A robotic mower drives with its rear wheels, and uphill its nose gets light. Two equal weights, one in each front corner, press the front casters down.

Datum: middle of the seat; x along the mower.

- Mass: at least 200 g each.
- Seat: a flat plastic floor with two screw bosses at x ±16.5, for 3.9 mm screws with heads 7.4 mm across and 3.2 high. The screws are 13 mm long and should bite at least 8 mm.
- Room: 45 x 29 mm with corners rounded to 9 mm, and 40 mm high. The driver comes from above.
- Top: a flat place for an adhesive pad, 12 mm along x and 18 across.
- Load: a kerb drop of 5 g.
- The place is outside the seal and gets wet.
- Quantity: 60,000 a year.

In a room of about 50 cm³, 200 g needs a dense material. Steel powder, pressed and sintered, gives the finished shape without cutting, and 60,000 a year pays for the die. Zinc plating protects it in the wet, but only if the pores are sealed with resin first: open ones soak up the plating bath, and the steel rusts under the zinc.

The plan is 44 x 28 mm with 9 mm corners, and the height 36. Both ends are scalloped 11 mm wide down to ears 4 mm thick, so a 7.4 mm head and its driver reach the screws. With 4 mm under the head, 9 mm of the screw is left to bite. The volume is 35 cm³, and at 6.8 g/cm³ that makes about 240 g.

All walls run straight along the pressing direction, so die and punches form everything but the two 4.4 mm holes, which core rods form in the same stroke. Between the scallops the top stays 23 mm wide, enough for the pad. At 5 g the weight pulls with only 12 N on two screws.

The part in CadQuery (millimetres):

```python
"""Nose weight."""

import cadquery as cq

CLEAR = 4.4
WEIGHT = (44, 28, 36)
WEIGHT_SCREW_X = 16.5
WEIGHT_EAR_T = 4


def weight_block():
    """The plan of the tall part: scalloped at both ends for the screws."""
    scallop = cq.Sketch().rect(18, 11).vertices().fillet(5).reset()
    return (
        cq.Sketch()
        .rect(WEIGHT[0], WEIGHT[1])
        .vertices()
        .fillet(9)
        .reset()
        .rarray(2 * WEIGHT_SCREW_X + 8, 1, 2, 1)
        .each(lambda loc: scallop.moved(loc), mode="s")
        .reset()
    )


weight = (
    cq.Workplane("XY")
    .box(WEIGHT[0], WEIGHT[1], WEIGHT_EAR_T, centered=(True, True, False))
    .edges("|Z")
    .fillet(9)
    .union(cq.Workplane("XY").placeSketch(weight_block()).extrude(WEIGHT[2]))
    .faces("<Z")
    .workplane(origin=(0, 0, 0))
    .rarray(2 * WEIGHT_SCREW_X, 1, 2, 1)
    .hole(CLEAR)
)

result = weight
```
